The inner half of a toy robot's left leg, 200,000 a year, meets the outer half in a plane 11.9 mm from the robot's middle at the floor, leaning 7.5° inward. With x from the middle and (y, z) rearward and up from the floor, it holds 1.5 mm knee pins at (0.2, 26) and (2.9, 22.9), ending at x 3.7, with a thigh's cheek from x 5.4 to 6.7; a 3 mm spring at x 8, z 15.6, pressing rearward with 1.7 N at y 6.6; a heel slide from x 9.3, z 6 to 11, moving fore and aft between stops at y −5.7 and 6.8, with a rack that reaches in to x 6.9; the 2.2 mm lever that drives it, swinging at x 8 on the upper knee pin; and an 8 mm pin, 1.5 thick and knurled to 1.68, at x 11.6, (−13.4, 2), for a 4 mm roller 3.4 long. The outer half has a 1.6 mm peg at (−8.6, 20) and holes at (−18.2, 3.3) and (4.9, 19) for 1.4 mm thread-forming screws, which reach 3.8 mm into this half. A shove puts 40 N on the knee pins.

Everything here lies across the leg or can be laid in from the side, so I make an open ABS shell with 1.1 mm walls and mould it sideways from the leaning seam. Pins, spring and slide then drop in before the outer half closes.

Each knee pin sits in a 3.6 mm boss, and a 0.7 mm rib joins the two. Of the 40 N, each of four pin ends takes 10 N, over about 1.5 × 1.7 mm, or 4 MPa. At the end of a boss 2.1 mm high it bends the foot with 10 × 2.1 / 4.4, or 5 MPa, which ABS bears easily. Their holes are blind and 0.01 mm under the pin, so the pins push in and can't wander. Ribs at the knee are notched for the thigh's cheek, which keeps the leg from rocking.

The spring lies in a pocket 3.2 mm wide and 1.4 deep. The heel slide has 0.1 mm of play a side. The roller's pin grips by its knurl in a 1.48 mm hole, and the sole stands 0.4 mm off the floor, so the roller carries. Two 1.1 mm pilots take the closing screws.

A solid block round the toe screw, 4 by 5.4 mm in section, one round the roller pin, 3.3 mm high, and a solid knee disc, 2.7 mm thick beside the knee pins, would sink the skin on 1.1 mm walls and cool slowly, so all three are cored from the seam. The toe screw has a 3 mm boss. This comes within 0.1 mm of the sole's upper wall, too little for the tool's steel, so a 1.6 mm web ties it to the sole above and below. The roller pin's boss is 3.6 mm, which gives the roller's end a full face to run on, and stands on the sole. Both are hollow nearly to the skin: the toe's pilot is 6.8 mm deep, and behind the roller pin, which stops on a step, a 0.9 mm hole goes on. The knee disc keeps a 1.3 mm wall. Its rim and its edge over the upper knee rib stay about 2 mm thick, and the web's feet 1.7 mm; a faint sink may show there, so I'd look for it on the first mouldings.

The part in CadQuery (millimetres):

```python
"""Left leg inner."""

import math
import cadquery as cq

WALL = 1.1
RIB = 1.0
DRAFT = 1.0
RUN = 0.2
SLIP = 0.06
SNUG = 0.02
GRIP = 0.2
PUSH = 0.01
PILOT = 1.1
BOSS = 3.0
PIN_BOSS = 3.6  # round a steel pin
PIN, PEG = 1.5, 1.6  # steel pins, moulded pegs
KNURL = 0.18  # a knurl's crests stand so much over its pin's diameter
LEAN = 5
THIGH = [(36.3, -4.2, 7.1, 2.75), (29.5, -1.8, 6.7, 2.6)]  # z, front, back, half width
LEVER_WAY = 1.3
CHEEK = [(-0.4, 29.5), (0.4, 24.8), (3.6, 20.8), (5.6, 20.8), (6.55, 21.8), (6.7, 29.5)]
SEAM_X, SPREAD = 11.9, 7.5
SHIN = [(3.0, -9.5, 7.6, 6.4), (7.5, -11.2, 8.3, 7.3), (13, -11.4, 8.4, 7.2), (18.5, -10.4, 7.8, 6.5), (24, -9.8, 7.0, 5.7), (29, -9.2, 6.4, 5.0), (34, -7.4, 6.0, 4.5)]  # z, front, back, half width
SHIN_FULL = (2.2, 3.0)  # before and behind y = 0; 2 is an ellipse
SHIN_PROFILE = [(-15, 3.9), (10, 3.9), (10, 29.3), (-0.5, 29.3), (-6, 32.3), (-15, 32.3)]
SHIELD = [(11, -12.5, 3.2, -10.2, 4.4), (18.5, -11.0, 3.2, -8.6, 4.3), (24, -10.4, 3.1, -6.2, 5.05), (28.8, -10.0, 3.0, -3.6, 5.25)]  # z, front, half width there, its edge: y and half width
KNEE_CAP, SHIELD_CROWN = (32.6, -8.5, 2.6, -3.6, 4.9), 0.7
LINE_DEEP = 0.2
FOOT_X, SOLE_Z, TOE_BEVEL = 11.6, (0.4, 6.0), 0.5
SOLE_PROFILE = [(-25.1, SOLE_Z[0]), (-10.1, SOLE_Z[0]), (-7.2, SOLE_Z[1]), (-21.8, SOLE_Z[1])]
SOLE = [(0, FOOT_X, [(5.2, -26), (9.0, -18), (9.9, -7)]), (6.6, FOOT_X, [(4.4, -25), (7.9, -18), (9.0, -7)])]  # z, middle, three points of the flank
INSTEP_PROFILE = [(-21.1, 4.5), (-3, 4.5), (-3, 7.6), (-11.8, 13.2), (-13.4, 13.2), (-21.3, 7.8)]
INSTEP_ROOM = [(-20, 4.2), (-9.3, 4.2), (-8.6, 5.6), (-5.8, 5.6), (-5.8, 8.0), (-12.1, 12.1), (-13.1, 12.1), (-20.2, 7.2)]
INSTEP = [(4, 11.1, [(3.4, -22), (7.3, -13), (8.2, -2)]), (13.6, 10.4, [(1.5, -22), (4.1, -13), (7.1, -2)])]
SOLE_SLITS, SLIT_Z, SLIT_SLANT = (-15.2, -11.4), (1.2, 4.3), 0.9
KNEE_DISC, ANKLE_DISC = (2.3, 26.0, 4.4, 5.6, 6.8), (3.4, 9.9, 5.5, 8.4, 9.9)  # y, z, radius, rim and crown from the seam
DISC_SLOT = (5.0, 0.6, 0.35, 15)  # length, width, depth, slant
TOE_SCREW = (-18.2, 3.3)
CALF_SCREW, SHIN_PEG, KNEE_RIBS = (4.9, 19.0), (-8.6, 20.0), (22.9, 28.0)  # the ribs are notched for the thigh's cheeks
KNEE_PINS, KNEE_PIN_X, PIN_LONG = [(0.2, 26.0), (2.9, 22.9)], 3.7, 8
ROLLER_Y, ROLLER_D, ROLLER_LONG = -13.4, 4.0, 3.4
LEVER_X = 8.0
LEG_SPRING_Z, LEG_SPRING_Y = 15.6, (0.0, 6.6)
LEG_SPRING = dict(wire=0.25, outer=3.0, active_coils=9, free_length=12)
TONGUE_X, TONGUE_Z, TONGUE_TIP, GUIDES = (9.3, 13.2), (6.0, 11.0), -12.0, ((-6.8, -5.7), (6.8, 8.0))
SIDES = (1, -1)


def sin(a):
    return math.sin(math.radians(a))


def cos(a):
    return math.cos(math.radians(a))


def tan(a):
    return math.tan(math.radians(a))


def polar(r, a, about=(0, 0)):
    return about[0] + r * cos(a), about[1] + r * sin(a)


def inset(outline, by):
    """A polygon with its sides moved inward."""
    sides = list(zip(outline, outline[1:] + outline[:1]))
    hand = math.copysign(1, sum(a[0] * b[1] - b[0] * a[1] for a, b in sides))
    normals = [cq.Vector(a[1] - b[1], b[0] - a[0], 0).normalized() * hand for a, b in sides]
    mitres = [(m + n) * (1 / (1 + m.dot(n))) for m, n in zip(normals[-1:] + normals, normals)]
    return [(u + by * m.x, v + by * m.y) for (u, v), m in zip(outline, mitres)]


def between(lower, upper):
    """The flat-faced solid between two polygons with parallel sides."""
    flanks = [[lower[k - 1], lower[k], upper[k], upper[k - 1]] for k in range(len(lower))]
    faces = [cq.Face.makeFromWires(cq.Wire.makePolygon(corners, close=True)) for corners in (lower, upper, *flanks)]
    return cq.Workplane(obj=cq.Solid.makeSolid(cq.Shell.makeShell(faces)))


def prism(outline, start, end, draft=0.0):
    """A side view drawn along x; with draft it narrows toward its end."""
    far = inset(outline, abs(end - start) * tan(draft))
    return between([cq.Vector(start, y, z) for y, z in outline], [cq.Vector(end, y, z) for y, z in far])


def rectangle(ys, zs):
    return [(ys[0], zs[0]), (ys[1], zs[0]), (ys[1], zs[1]), (ys[0], zs[1])]


def block(ys, zs, start, end, draft=0.0):
    return prism(rectangle(ys, zs), start, end, draft)


def around(middle, size):
    return middle - size / 2, middle + size / 2


def rod(at, d, start, end, draft=0.0):
    """A boss or hole along x, of diameter d at its start; with draft it narrows toward its end."""
    spot, way, long = cq.Vector(start, *at), cq.Vector(end - start, 0, 0), abs(end - start)
    if draft:
        return cq.Workplane(obj=cq.Solid.makeCone(d / 2, d / 2 - long * tan(draft), long, spot, way))
    return cq.Workplane(obj=cq.Solid.makeCylinder(d / 2, long, spot, way))


def bore(at, d, mouth, floor, lead=0.2):
    """A hole toward -x with a lead-in at its mouth."""
    long = mouth - floor
    return (
        cq.Workplane("XY", origin=(mouth, *at))
        .moveTo(0.01, 0)
        .lineTo(0.01, d / 2 + lead + 0.01)
        .lineTo(-lead, d / 2)
        .lineTo(-long, d / 2)
        .lineTo(-long, 0)
        .close()
        .revolve(360, (0, 0, 0), (1, 0, 0))
    )


def seam_x(z):
    return SEAM_X - z * tan(SPREAD)


def from_seam(outline, start, end, draft=0.0):
    """A side view drawn inward between two distances from the leg's seam."""
    return between(*[[cq.Vector(seam_x(z) - far, y, z) for y, z in inset(outline, far * tan(draft))] for far in (start, end)])


def shin(wall=0.0):
    def bulge(share, a):
        return math.copysign(abs(share) ** (2 / SHIN_FULL[sin(a) > 0]), share)

    def section(z, front, back, half):
        spots = [
            cq.Vector(
                seam_x(z) + (half - wall) * bulge(cos(a), a),
                ((back if sin(a) > 0 else -front) - wall) * bulge(sin(a), a),
                z,
            )
            for a in range(255, 615, 30)
        ]
        spline = cq.Edge.makeSpline(spots, periodic=True, parameters=[float(k) for k in range(len(spots) + 1)])
        return cq.Wire.assembleEdges([spline])

    return cq.Workplane(obj=cq.Solid.makeLoft([section(*row) for row in SHIN]))


def shield():
    """The plate on the front of the shin, with the knee cap above its crease."""
    def section(z, front, nose, edge, half):
        return (
            cq.Workplane("XY", origin=(seam_x(z), 0, z))
            .moveTo(nose, front + SHIELD_CROWN)
            .lineTo(half, edge)
            .lineTo(-half, edge)
            .lineTo(-nose, front + SHIELD_CROWN)
            .threePointArc((0, front), (nose, front + SHIELD_CROWN))
            .close()
            .val()
        )

    plate = cq.Solid.makeLoft([section(*row) for row in SHIELD])
    cap = cq.Solid.makeLoft([section(*SHIELD[-1]), section(*KNEE_CAP)], True)
    return cq.Workplane(obj=plate).union(cq.Workplane(obj=cap))


def flanks(rows, wall):
    """The curved sides of sole or instep."""
    sections = []
    for z, middle, flank in rows:
        (x0, y0), (x1, y1), (x2, y2) = [(x - wall * 1.1, y) for x, y in flank]
        sections.append(
            cq.Workplane("XY", origin=(middle, 0, z))
            .moveTo(x0, y0)
            .threePointArc((x1, y1), (x2, y2))
            .lineTo(-x2, y2)
            .threePointArc((-x1, y1), (-x0, y0))
            .close()
            .val()
        )
    return cq.Workplane(obj=cq.Solid.makeLoft(sections, True))


def disc(sizes, wall):
    """A domed disc on the side of the leg; it leans with the leg."""
    y, z, r, rim, crown = sizes
    dome = (r ** 2 + (crown - rim) ** 2) / (2 * (crown - rim))
    centre = (seam_x(z) + cos(SPREAD) * (dome - crown), y, z + sin(SPREAD) * (dome - crown))
    plug = rod((y, z), 2 * (r - wall) + 0.4, seam_x(z) + 2, seam_x(z) - 12, DRAFT)
    return cq.Workplane("XY", origin=centre).sphere(dome - wall).intersect(plug)


def leg_body(wall=0.0):
    """The inner half of the left leg as a solid; with a wall, the room inside, open at the top."""
    def half(profile):
        return from_seam(profile, -1 if wall else 0, 14, DRAFT)

    if wall:
        upper = inset(SHIN_PROFILE, wall)[:2] + [(10, 33.5), (-15, 33.5)]
        sole, instep = inset(SOLE_PROFILE, wall), INSTEP_ROOM
    else:
        (toe, low), *rest = SOLE_PROFILE
        upper = SHIN_PROFILE
        sole, instep = [(toe + TOE_BEVEL / 2, low + TOE_BEVEL), (toe + 2 * TOE_BEVEL, low), *rest], INSTEP_PROFILE
    body = (
        shin(wall + LINE_DEEP / 2 if wall else 0.0).intersect(half(upper))
        .union(flanks(SOLE, wall).intersect(half(sole)))
        .union(flanks(INSTEP, wall).intersect(half(instep)))
    )
    if not wall:
        body = body.union(shield().intersect(half(SHIN_PROFILE)))
    for sizes in (ANKLE_DISC,) if wall else (KNEE_DISC, ANKLE_DISC):
        body = body.union(disc(sizes, wall * 1.2).intersect(half(rectangle((-20, 20), (0, 40)))))
    return body


def thigh_way():
    """Above the leg's rim, only the outer part of the knee disc stands."""
    (back, rim), (front, _) = SHIN_PROFILE[2:4]
    return from_seam(rectangle((front - 1, back), (rim - 0.15, rim + 5)), -1, KNEE_DISC[3] - 1.3)


def strip(line, wide):
    """A solid bar along x with the outline of a groove along a line."""
    (y0, z0), (y1, z1) = line
    return (
        cq.Workplane("YZ", origin=(0, (y0 + y1) / 2, (z0 + z1) / 2))
        .slot2D(math.hypot(y1 - y0, z1 - z0) + wide, wide, math.degrees(math.atan2(z1 - z0, y1 - y0)))
        .extrude(25)
    )


def rib(ys, zs):
    return from_seam(rectangle(ys, zs), 0, 12, -DRAFT / 2)


def boss(at, d):
    return rod(at, d, seam_x(at[1]) + 2, 0, -DRAFT / 2)


cheek, roller, pegged = LEVER_X - THIGH[1][3], seam_x(ROLLER_D / 2), seam_x(SHIN_PEG[1])
roller_at = (ROLLER_Y, ROLLER_D / 2)

room = leg_body(WALL)
room = room.union(disc(KNEE_DISC, WALL * 1.2).intersect(block((-5, 5.1), (20, KNEE_RIBS[1]), 0, 25)))  # cores the knee disc, up to the upper rib
room = room.cut(strip(KNEE_PINS, 0.7).translate((cheek - 25, 0, 0)))  # joins the knee pins' bosses
for at in KNEE_PINS:
    room = room.cut(rod(at, PIN_BOSS, cheek, 0, -DRAFT / 2))
for z in KNEE_RIBS:
    room = room.cut(block((-12, 12), around(z, RIB + 0.2), LEVER_X - (LEVER_WAY + 0.3), 0, -DRAFT / 2))
room = (
    room.cut(boss(CALF_SCREW, BOSS))
    .cut(boss(SHIN_PEG, PEG + 2 * RIB))
    .cut(rib(GUIDES[0], (0, TONGUE_Z[1] + 2.4)))
    .cut(rib((GUIDES[1][0], 12), (0, TONGUE_Z[1] + 2.4)))
    .cut(rib((LEG_SPRING_Y[1] - 1.4, 12), around(LEG_SPRING_Z, 5.2)))
    .cut(boss(TOE_SCREW, BOSS))
    .cut(rib(around(TOE_SCREW[0], 1.6), (0, SOLE_Z[1] - 0.8)))  # ties the toe's boss to the sole, above and below
    .cut(rod(roller_at, PIN_BOSS, roller - (ROLLER_LONG / 2 + RUN), 0, -DRAFT / 2))
)

leg = (
    leg_body()
    .cut(room)
    .cut(thigh_way())
    .cut(block((TONGUE_TIP, 12), (TONGUE_Z[0] - RUN / 2, TONGUE_Z[1] + RUN / 2), TONGUE_X[0] - RUN / 2, TONGUE_X[1] + RUN / 2))
    .cut(block(around(ROLLER_Y, ROLLER_D + 0.5), (0, ROLLER_D + 0.3), *around(roller, ROLLER_LONG + 2 * RUN)))
)
for at in KNEE_PINS:
    leg = leg.cut(bore(at, PIN - PUSH, cheek, KNEE_PIN_X - 0.1))
leg = leg.cut(prism(inset(CHEEK, -SNUG), LEVER_X - LEVER_WAY, cheek).rotate((0, 0, 0), (1, 0, 0), LEAN))
leg = leg.cut(bore(roller_at, PIN + KNURL - GRIP, roller - (ROLLER_LONG / 2 + RUN), roller - (PIN_LONG / 2 + 0.1)))
leg = leg.cut(rod(roller_at, 0.9, roller - PIN_LONG / 2, roller - 8.2))  # cores the boss behind the pin
for at, deep in ((TOE_SCREW, 6.8), (CALF_SCREW, 4.3)):
    leg = leg.cut(rod(at, PILOT, seam_x(at[1]) + 1, seam_x(at[1]) - deep))  # each cores its boss nearly to the skin
leg = leg.cut(bore(SHIN_PEG, PEG + SLIP, pegged + 0.2, pegged - 1.8, 0.3))
seat = LEG_SPRING["outer"] + RUN
leg = leg.cut(block((LEG_SPRING_Y[1] - 2, LEG_SPRING_Y[1]), around(LEG_SPRING_Z, seat), LEVER_X - seat / 2, SEAM_X))
for y in SOLE_SLITS:
    slit = strip([(y, SLIT_Z[0]), (y + SLIT_SLANT, SLIT_Z[1])], 0.6)
    leg = leg.cut(slit.intersect(from_seam(SOLE_PROFILE, 4, 14)).cut(flanks(SOLE, LINE_DEEP)))
for sizes in (KNEE_DISC, ANKLE_DISC):
    long, wide, deep, slant = DISC_SLOT
    slot = [polar(end * (long - wide) / 2, 90 - slant, sizes[:2]) for end in SIDES]
    leg = leg.cut(strip(slot, wide).intersect(from_seam(SHIN_PROFILE, sizes[3], 14)).cut(disc(sizes, deep)))

result = leg
```
